The craft is a 100 g toy quadcopter that lands on floors, carpet and grass, and stands on two of these.
Datum: on the floor, under the middle of the skid, x along it, z up.
- Two round sockets in the belly take it, at x −27 and +27 mm. Each is 3.5 mm across; its lower face is at z 26.8 and its upper edge at z 33.3, with free space above.
- It must slide over carpet without catching, forward or backward.
- It is pushed in by hand on the line, without tools or loose parts. A hard snag should pull it out and not tear the belly.
- 400,000 are needed a year.

Hand fitting and release under a hard pull both call for a snap fit, and a snap fit for a plastic that bends: polypropylene, moulded flat on its side and parted through its middle plane, so nothing needs a side core.

The runner is about 70 mm long with an oval section of 4.7 × 2.4 mm. Both ends curve up 3 mm, so that it rides over the pile either way. Two oval legs thicken upward to the belly, where a knock from the side bends them most.

On each leg stands a 3.4 mm peg, slit 1.3 mm wide. Its two prongs carry barbs that measure 4.2 mm across, so they catch 0.35 mm on each side above the 3.5 mm socket. To pass, the prongs close by 0.7 mm, which the slit allows. The barbs slope at 45 degrees underneath: they hold in flight, and a firm pull squeezes them free.

The part in CadQuery (millimetres):

```python
"""Skid."""

import math
import cadquery as cq

SEAM = 36  # above the floor
BELLY = (9.1, 7.1, 65)
SKID_Y, SKID_HALF, SKID_W, SKID_T, SKID_PEG, SKID_PEG_L = 27, 34.5, 4.7, 2.4, 3.4, 6.5
SKID_BARB, SKID_SLIT = 0.4, 1.3
SKID_U = SKID_Y * math.sqrt(2)


def block(x0, x1, y0, y1, z0, z1):
    return cq.Workplane(origin=(x0, y0, z0)).box(x1 - x0, y1 - y0, z1 - z0, centered=False)


def turned(points):
    """A solid of revolution about z from (radius, height) corners."""
    return cq.Workplane("XZ").polyline(points).close().revolve(360, (0, 0, 0), (0, 1, 0))


def height(crown, r):
    centre, tip, spread = crown
    return tip + (centre - tip) * math.exp(-(r / spread) ** 2.3)


def skid_seat():
    return -height(BELLY, SKID_U) - 0.6


def make_skid():
    """Its slit pegs snap through the shell's sockets, and a firm pull draws them out. Origin: on the floor under the middle of the runner."""
    top, z, r = SEAM + skid_seat(), SKID_T / 2, SKID_PEG / 2
    catch = top + SKID_PEG_L + 0.05
    barb = turned([(0, catch - 0.15), (r - SKID_BARB - 0.1, catch - 0.15), (r, catch + SKID_BARB - 0.05), (r, catch + 0.7), (r - 0.6, catch + 2), (0, catch + 2)])  # 45 degrees below

    # The runner turns up at both ends, with bends of radius 8
    rise, knee = math.atan2(3, 5), SKID_HALF - 5
    bend = 8 * math.tan(rise / 2)
    dx, dz = bend * math.cos(rise), bend * math.sin(rise)
    runner = (
        cq.Workplane("XZ")
        .moveTo(-SKID_HALF, z + 3)
        .lineTo(-knee - dx, z + dz)
        .tangentArcPoint((-knee + bend, z), relative=False)
        .lineTo(knee - bend, z)
        .tangentArcPoint((knee + dx, z + dz), relative=False)
        .lineTo(SKID_HALF, z + 3)
        .wire()
    )
    skid = (
        cq.Workplane(cq.Plane((-SKID_HALF, 0, z + 3), (0, 1, 0), (5, 0, -3)))
        .ellipse(SKID_W / 2, SKID_T / 2)
        .sweep(runner)
    )

    # A leg with its slit peg and two barbed prongs
    peg = (
        cq.Workplane(origin=(0, 0, top))
        .circle(r)
        .extrude(catch + 0.55 - top)
        .cut(block(-SKID_SLIT / 2, SKID_SLIT / 2, -3, 3, top + 2, catch + 3))
    )
    prong = barb.translate((SKID_BARB, 0, 0)).intersect(block(SKID_SLIT / 2, 3, -3, 3, top, catch + 3))
    leg = (
        cq.Workplane(origin=(0, 0, z))
        .ellipse(1.4, 1.9)
        .workplane(offset=top - z)
        .ellipse(2.1, 2.2)
        .loft()
        .union(peg)
        .union(prong)
        .union(prong.mirror("YZ"))
    )
    for x in (-SKID_Y, SKID_Y):
        skid = skid.union(leg.translate((x, 0, 0)))
    return skid


result = make_skid()
```
